An astronaut swings a lunar rover's side panel by hand and needs something to hold at its edge.

- The panel is a 3 mm sheet with a straight edge 101 mm long. The handhold belongs near the middle of that edge.
- The panel has two 2.9 mm holes, 36 mm apart and 4.5 mm in from the edge. Screw heads may stand on its outer face.
- Behind the panel's inner face there are 5 mm to the rover's wall when the panel is shut.
- Nothing of the handhold itself may stand out beyond the panel's outer face.
- A thick glove pulls with up to 50 N in any direction.
- No sharp corner may meet the glove.
- Sunlight, vacuum and abrasive dust surround it.
- Four are made each year.

I extend the panel's edge with a flat bar, 76 mm long, standing 42 mm out and 6 mm thick. Its outer face is level with the panel's. A tab 3 mm thick and 50 wide runs 9 mm in behind the sheet, which leaves 2 mm to the wall. Two M2.5 screws come through the panel into threads in the tab.

The bar has a 46 × 35 mm slot, so its outer rail is 3.5 × 6 mm. A 50 N pull on the middle of that rail, away from the panel, gives 50 × 46 / 8 / 12.25 = 23 MPa if its ends are taken as built in. Pulled square to the panel, towards the wall, the rail levers the grip about the end of its tab: 50 × 49.25 / 4.5 / 2 = 274 N on each screw, or 81 MPa in an M2.5, which it carries.

A thickly gloved finger needs about 30 mm; with a slot 7 mm wide, the glove could only pinch the bar. The rover's body stands 6 mm past the panel's edge and covers the first 2.5 mm of the slot, which leaves 32.5 mm for the finger. A bar that stands so far out can't be 84 mm long: its upper end would touch the panel's latch lug as that is slid into place. At 76 mm it leaves the lug 4 mm.

The two outer corners have 8 mm radii for the glove. Four a year are milled from 6061 on a carrier and faced off it. Tumbling then rounds every edge, and anodising protects the surface from dust.

The part in FreeCAD (millimetres):

```python
"""Panel grip. For swinging the panel by hand, not for lifting the rover. Y runs out from the panel's edge, Z from its inner face to its outer."""

import math

import FreeCAD as App
import Part
from FreeCAD import Vector

SKIN = 3
PANEL_T = 3
GRIP_L = 76
GRIP_W = 42
GRIP_SCREWS = ((-18, -4.5), (18, -4.5))


def outline(corners):
    """A polygon of (x, y) or (x, y, radius) corners. Rounded corners are right angles."""
    points = [Vector(c[0], c[1], 0) for c in corners]
    starts, ends, arcs = [], [], []
    for i, c in enumerate(corners):
        p = points[i]
        r = c[2] if len(c) == 3 else 0
        if r:
            back = (points[i - 1] - p).normalize()
            ahead = (points[(i + 1) % len(points)] - p).normalize()
            start, end = p + back * r, p + ahead * r
            middle = p + (back + ahead) * (r * (1 - math.sqrt(0.5)))
            arcs.append(Part.Arc(start, middle, end).toShape())
        else:
            start = end = p
            arcs.append(None)
        starts.append(start)
        ends.append(end)
    edges = []
    for i, arc in enumerate(arcs):
        edges.append(Part.LineSegment(ends[i - 1], starts[i]).toShape())
        if arc:
            edges.append(arc)
    return Part.Face(Part.Wire(edges))


def oblong(x0, y0, x1, y1, r=0):
    return outline([(x0, y0, r), (x1, y0, r), (x1, y1, r), (x0, y1, r)])


def centred(w, h, r=0, at=(0, 0)):
    return oblong(at[0] - w / 2, at[1] - h / 2, at[0] + w / 2, at[1] + h / 2, r)


def prism(sketch, z0, z1):
    return sketch.translated(Vector(0, 0, z0)).extrude(Vector(0, 0, z1 - z0))


grip = prism(outline([(-GRIP_L / 2, 0), (GRIP_L / 2, 0), (GRIP_L / 2, GRIP_W, 8), (-GRIP_L / 2, GRIP_W, 8)]), -SKIN, PANEL_T)
grip = grip.fuse(prism(outline([(-25, -9, 3), (25, -9, 3), (25, 0, 3.2), (32, 0), (32, 1), (-32, 1), (-32, 0), (-25, 0, 3.2)]), -SKIN, 0))
grip = grip.cut(prism(centred(46, 35, 3.2, (0, GRIP_W / 2)), -SKIN, PANEL_T))  # a gloved finger passes between the rail and the rover's body
for x, y in GRIP_SCREWS:
    grip = grip.cut(Part.makeCylinder(2.5 / 2, SKIN, Vector(x, y, -SKIN)))

result = grip.removeSplitter()
Part.show(result)
```
